Three of these in each AGV wheel, 1,200 a year, are the fixed axles on which planet gears turn in grease, each loaded by 2.96 kN at the gear's middle. From the carrier's face, a Ø13 H7 hole goes 22.5 mm down and is the only support; above the face stand a 1 mm washer, the planet, 12.4 mm wide with a needle bearing of 15 mm bore and no inner ring, and a second washer, both 15 × 28, with 0.1 mm of play at each end. Another carrier turns 16.5 mm above the face, and the pin must keep washers and planet from moving towards it.

With no inner ring, the needles roll on the pin itself. It is turned from 16MnCr5, case-hardened and ground.

The Ø15 journal is 12.4 + 2 × 1.1 = 14.6 mm long, which gives the end play. A Ø21 head, 1.2 mm thick, holds the outer washer and leaves 0.7 mm to the turning carrier.

Below the journal the pin steps down to an 18.7 mm stub, and the step rests on the carrier's face. The stub is Ø13.05 in the Ø13 H7 hole, so the press fit alone holds the pin. Its end tapers to Ø12.5 over 3.2 mm, at about 5° to the axis, and enters the hole by 2.9 mm before it grips. A taper only 0.5 mm long, at 29°, would enter by 0.45 mm, too little to start straight, and its edge could shave the bore that must grip the pin. The stub's length leaves 15.5 mm of full seat above the taper and ends 3.8 mm short of the hole's depth.

The load acts 7.3 mm above the face: 2,960 N × 7.3 mm = 21.6 N·m, about 100 MPa in the Ø13.05 root before any notch effect.

The model, in FreeCAD:

```python
"""Long planet pin."""

import FreeCAD as App
import Part
from FreeCAD import Vector

PLANET_W = 12.4
SHIM_T = 1
END_PLAY = 0.1
NEEDLE = (15, 21, 12)
PIN_STUB, PIN_HEAD, PIN_HEAD_T, LONG_STUB = 13, 21, 1.2, 18.7
PIN_SEAT_D, PIN_LEAD_D, PIN_LEAD_L = PIN_STUB + 0.05, 12.5, 3.2  # the overhung planet pins are x6 in H7, and go in oiled over a ground cone of about 5 degrees
PIN_JOURNAL = PLANET_W + 2 * (SHIM_T + END_PLAY)


def corners(section):
    """A half section (diameter, z, chamfer) as points (radius, z)."""
    points, out = [Vector(p[0] / 2, 0, p[1]) for p in section], []
    for k, (p, given) in enumerate(zip(points, section)):
        ends = [p + (points[j % len(points)] - p).normalize() * given[2] for j in (k - 1, k + 1)] if len(given) > 2 else [p]
        out += [(e.x, e.z) for e in ends]
    return out


def half_section(section):
    points = [Vector(r, 0, z) for r, z in corners(section)]
    return Part.Face(Part.makePolygon(points + points[:1]))


def pin_section(stub):
    return [(0, -stub), (PIN_LEAD_D, -stub), (PIN_SEAT_D, PIN_LEAD_L - stub), (PIN_SEAT_D, 0), (NEEDLE[0], 0, 0.3), (NEEDLE[0], PIN_JOURNAL), (PIN_HEAD, PIN_JOURNAL),
            (PIN_HEAD, PIN_JOURNAL + PIN_HEAD_T, 0.3), (0, PIN_JOURNAL + PIN_HEAD_T)]


section = pin_section(LONG_STUB)

result = half_section(section).revolve(Vector(0, 0, 0), Vector(0, 0, 1), 360)
Part.show(result)
```
